The outer end of a tile cutter's support arm rests on the floor through this cap, while the arm carries part of a heavy tile. The arm is a square aluminium tube, 20 mm outside and 17 mm inside, sawn off square. Its underside is 6 mm above the floor and its top at 26 mm. A foam strip, 20 mm wide, lies on the tube's top and runs 21 mm past its end, so it needs a level surface there. Up to 330 N comes down at the floor. The arm is swung by hand with the cap sliding over screed or finished tiles, so no sharp edge may face outward. The yearly number is 16,000.

The cap closes a sawn tube, props it up and carries the strip's end, which one moulding in ABS can do.

A plug, 16.7 mm square and 14 mm long, goes into the 17 mm bore with room for glue. Outside the tube the body is 20 mm wide and 22 mm long, and reaches from the floor to 26 mm, level with the tube's top. The strip therefore runs on without a step, and ends 1 mm short of the cap's end. The two outer corners are rounded to 7 mm, so the cap doesn't catch with an upright edge when the arm swings. These alone would leave square edges where the end and the corners meet the sole and the top, which the brief rules out, and the lower one could scrape over the tiles. Both edges therefore have a radius of 1 mm, which runs on along the sides. At the end of the top it takes up just the 1 mm that the strip leaves free.

Solid, the body would sink and cool slowly. Two hollows, both open toward the tube, leave walls of 1.5 mm in the plug and 2.2 to 3.5 mm in the body, thinning to 1.1 mm at the round corners: one runs through the plug into the body, the other lies below it, over the floor. A floor 2.2 mm thick closes the underside, so the load rests on a flat sole. Body, plug and hollows taper by 0.6° along the arm for release.

CAD program (CadQuery, mm):

```python
"""Arm cap. Is bonded in the tube's end and stands on the floor."""

import cadquery as cq

ARM_Z = 6
ARM_TUBE = 20
ARM_WALL = 1.5
CAP_L = 22
CAP_PLUG = 14
ARM_TOP = ARM_Z + ARM_TUBE


def rounded(width, height, radius):
    """A rectangle with round corners, centred."""
    return cq.Sketch().rect(width, height).vertices().fillet(radius)


plug, middle = ARM_TUBE - 2 * ARM_WALL - 0.3, ARM_Z + ARM_TUBE / 2

cap = (
    cq.Workplane("YZ", origin=(0, 0, ARM_TOP / 2))
    .rect(ARM_TUBE, ARM_TOP)
    .extrude(CAP_L, taper=0.6)
    .edges("|Z and >X")
    .fillet(7)
    .faces("<Z or >Z")  # sole and top are rounded all along, except toward the tube
    .edges("not <X")
    .fillet(1)
)
cap = cap.union(
    cq.Workplane("ZY", origin=(0, 0, middle))
    .placeSketch(rounded(plug, plug, 1.5))
    .extrude(CAP_PLUG, taper=0.6)
)
for x, z, width, height in ((-CAP_PLUG, middle, plug - 3, plug - 3), (0, ARM_Z / 2 + 1.2, plug - 2, ARM_Z - 2)):
    cap = cap.cut(
        cq.Workplane("YZ", origin=(x, 0, z))
        .placeSketch(rounded(width, height, 1.5))
        .extrude(CAP_L - 3 - x, taper=0.6)
    )

result = cap
```
